The dust box of a vacuuming robot has a loose lid that must seal when the blower pulls 15 kPa, and the seal has to come away with the lid when someone changes the bag. The box's rim is 114 x 225 mm outside with corners of 28 mm radius, and its wall is 3.5 mm thick. The lid's flange reaches 1 mm beyond the rim all round; its sunken middle, 105 x 216 mm with corners of 23.5 mm, hangs into the box. Dust and daily handling are to be expected; 1,500 a year.

Suction does the clamping: 15 kPa over 114 x 225 mm is about 385 N, spread along a rim only 3.5 mm wide. A soft flat ring is enough, so I use 2 mm foam, which gives under that load and follows a moulded rim that is never quite flat.

The outside is cut to 116 x 227 mm, the size of the lid's flange. The opening is 103.4 x 214.4 mm, smaller than the lid's sunken middle by 0.8 mm on each side. The ring is therefore stretched over the lid and stays there when the lid is lifted, without glue or a groove, and a worn one pulls off by hand.

That makes the ring 6.3 mm wide. Stretching moves it outward by 0.8 mm, so its edge then stands that far beyond the flange. It covers the whole rim with 1.8 mm to spare outside and 1 mm inside, so a lid put on slightly off-centre still seals. A flat outline like this needs only a steel-rule die.

CAD program (build123d, mm):

```python
"""Dust gasket."""

import math
from build123d import *

DUST_W = 114
BIN_L = 225
BIN_WALL = 3.5
FOAM_SQUEEZE = 0.8
GASKET_T = 2
ADD = Mode.ADD
CUT = Mode.SUBTRACT
FLOOR = Plane.XY


def shifted(points, by):
    return [(p[0] + by[0], p[1] + by[1], *p[2:]) for p in points]


def rect(x0, x1, y0, y1, r=0):
    return [(x0, y0, r), (x1, y0, r), (x1, y1, r), (x0, y1, r)]


def centred(w, h, r=0, at=(0, 0)):
    return shifted(rect(-w / 2, w / 2, -h / 2, h / 2, r), at)


def outline(corners):
    """A sketch from corners (x, y) or (x, y, radius)."""
    points, stops, edges = [Vector(*c[:2]) for c in corners], [], []
    for k, p in enumerate(points):
        a, b = (points[k - 1] - p).normalized(), (points[(k + 1) % len(points)] - p).normalized()
        r, half = corners[k][2] if len(corners[k]) > 2 else 0, math.radians(a.get_angle(b)) / 2
        stops.append((p + a * r / math.tan(half), p + (a + b).normalized() * r * (1 / math.sin(half) - 1), p + b * r / math.tan(half)) if r else (p,))
    for here, after in zip(stops, stops[1:] + stops[:1]):
        if len(here) == 3:
            edges.append(Edge.make_three_point_arc(*here))
        if (after[0] - here[-1]).length > 1e-6:
            edges.append(Edge.make_line(here[-1], after[0]))
    face = Face(Wire(edges))
    return face if face.normal_at().Z > 0 else -face


def pad(corners, start, end, on=FLOOR, draft=0, mode=ADD):
    """Extrudes an outline from start to end above a plane; with draft it narrows on the way."""
    face = on.offset(start) * outline(corners)
    return extrude(face if end > start else -face, amount=abs(end - start), taper=draft, mode=mode)


def bin_plan(width, inset):
    return centred(width - 2 * inset, BIN_L - 2 * inset, 28 - inset)


width = DUST_W

with BuildPart() as gasket:
    pad(bin_plan(width, -1), 0, GASKET_T)
    pad(bin_plan(width, BIN_WALL + 1 + FOAM_SQUEEZE), 0, GASKET_T, mode=CUT)

result = gasket.part
```
